- A hood over the mouth of a flat-wick burner. It steers air against both faces of the flame and lets the flame out at the top.
- Datum: the top of the plate that it stands on, at the lamp's axis; x along the wick's width.
- Plate: 0.4 mm thick, with air holes within 17.8 mm of the axis. Openings 0.9 mm wide lie 19.2 mm from the axis: two on the x axis, 5.3 mm long, and two across it, 3.8 mm long. The hood is fixed there for good, and must only fit with its flame opening along the wick.
- Wick tube: 21.7 x 3.1 mm outside, mouth at 23.85 mm. The wick is 20 x 2 mm.
- Glass chimney round it: 46.4 mm inside at the foot. Some air must pass between hood and glass to cool it.
- About 250 °C at the top.
- 100,000 a year.

Air rising all round the wick has to turn inward at the flame, so a round cup with a large crown radius suits. It is deep-drawn in two draws from 0.35 mm DC01 steel, which stands 250 °C easily, then pierced, tumbled and brass-plated.

The cup is 39 mm across, which puts its wall over the plate's openings and leaves 3.7 mm to the glass. It is 35 mm high, with its top 11 mm above the wick tube. The crown radius is 17.5 mm.

The flame slot is 8 mm wide and cut 5.5 mm down through the crown. That makes it 28.5 mm long in the clear, 4 mm past each end of the wick. It is cut after drawing, so it keeps its shape.

Six 5 mm holes low in the skirt let air out to the glass. Four tabs fold in under the plate. Two are 5 mm wide and two 3.5 mm; the wide pair cannot enter the 3.8 mm openings, so the slot always lies along the wick.

The part in FreeCAD (millimetres):

```python
"""Dome."""

import math

import FreeCAD as App
import Part
from FreeCAD import Vector

HEAVY = 0.4
LIGHT = 0.35
TAB_BEND = 0.3  # inside radius of folded tabs
LEDGE = 20.5
GALLERY_R = 26
DOME_R, DOME_H, DOME_CROWN_R = 19.5, 35, 17.5
FLAME_SLOT_W, FLAME_SLOT_DEPTH, FLAME_SLOT_CORNER = 8, 5.5, 3
DOME_HOLES, DOME_HOLE_D, DOME_HOLE_Z, DOME_HOLE_START = 6, 5, 5, 45
DOME_TABS, DOME_TAB_L = (5, 3.5), 1.5  # unequal, so that the flame slot only fits along the wick

Z_AXIS = Vector(0, 0, 1)


def line(x1, z1, x2, z2):
    """Straight edge in the XZ plane."""
    return Part.LineSegment(Vector(x1, 0, z1), Vector(x2, 0, z2)).toShape()


def bend(x, z, r, side):
    """Quarter circle about (x, z) in the XZ plane, from +x to +z (side 1) or to -z (side -1)."""
    d = r * math.sqrt(0.5)
    return Part.Arc(
        Vector(x + r, 0, z), Vector(x + d, 0, z + side * d), Vector(x, 0, z + side * r)
    ).toShape()


# dome and folded rim in one profile
tip = DOME_R - LIGHT - DOME_TAB_L
bottom = -HEAVY - LIGHT
outer = TAB_BEND + LIGHT
bend_x, bend_z = DOME_R - outer, bottom + outer
crown_x, crown_z = DOME_R - DOME_CROWN_R, DOME_H - DOME_CROWN_R
profile = Part.Wire([
    line(tip, bottom, bend_x, bottom),
    bend(bend_x, bend_z, outer, -1),
    line(DOME_R, bend_z, DOME_R, crown_z),
    bend(crown_x, crown_z, DOME_CROWN_R, 1),
    line(crown_x, DOME_H, 0, DOME_H),
    line(0, DOME_H, 0, DOME_H - LIGHT),
    line(0, DOME_H - LIGHT, crown_x, DOME_H - LIGHT),
    bend(crown_x, crown_z, DOME_CROWN_R - LIGHT, 1),
    line(DOME_R - LIGHT, crown_z, DOME_R - LIGHT, bend_z),
    bend(bend_x, bend_z, TAB_BEND, -1),
    line(bend_x, bottom + LIGHT, tip, bottom + LIGHT),
    line(tip, bottom + LIGHT, tip, bottom),
])
dome = Part.Face(profile).revolve(Vector(0, 0, 0), Z_AXIS, 360)
dome = dome.rotated(Vector(0, 0, 0), Z_AXIS, 30)  # seam clear of tabs and holes

# four tabs stay of the rim, a pair along x and a pair along y, folded in under the air plate
along_x = Part.makeBox(
    2 * GALLERY_R, DOME_TABS[0], 2 * LEDGE, Vector(-GALLERY_R, -DOME_TABS[0] / 2, -LEDGE)
)
along_y = Part.makeBox(
    DOME_TABS[1], 2 * GALLERY_R, 2 * LEDGE, Vector(-DOME_TABS[1] / 2, -GALLERY_R, -LEDGE)
)
waste = Part.makeBox(2 * GALLERY_R, 2 * GALLERY_R, LEDGE, Vector(-GALLERY_R, -GALLERY_R, -LEDGE))
dome = dome.cut(waste.cut(along_x).cut(along_y))

flame_slot = Part.makeBox(
    2 * DOME_R,
    FLAME_SLOT_W,
    2 * FLAME_SLOT_DEPTH,
    Vector(-DOME_R, -FLAME_SLOT_W / 2, DOME_H - FLAME_SLOT_DEPTH),
)
long_edges = [e for e in flame_slot.Edges if abs(e.tangentAt(e.FirstParameter).x) > 0.99]
flame_slot = flame_slot.makeFillet(FLAME_SLOT_CORNER, long_edges)
dome = dome.cut(flame_slot)

hole = Part.makeCylinder(DOME_HOLE_D / 2, 4, Vector(DOME_R - 2, 0, DOME_HOLE_Z), Vector(1, 0, 0))
for k in range(DOME_HOLES):
    dome = dome.cut(hole.rotated(Vector(0, 0, 0), Z_AXIS, DOME_HOLE_START + 360 * k / DOME_HOLES))

result = dome
Part.show(result)
```
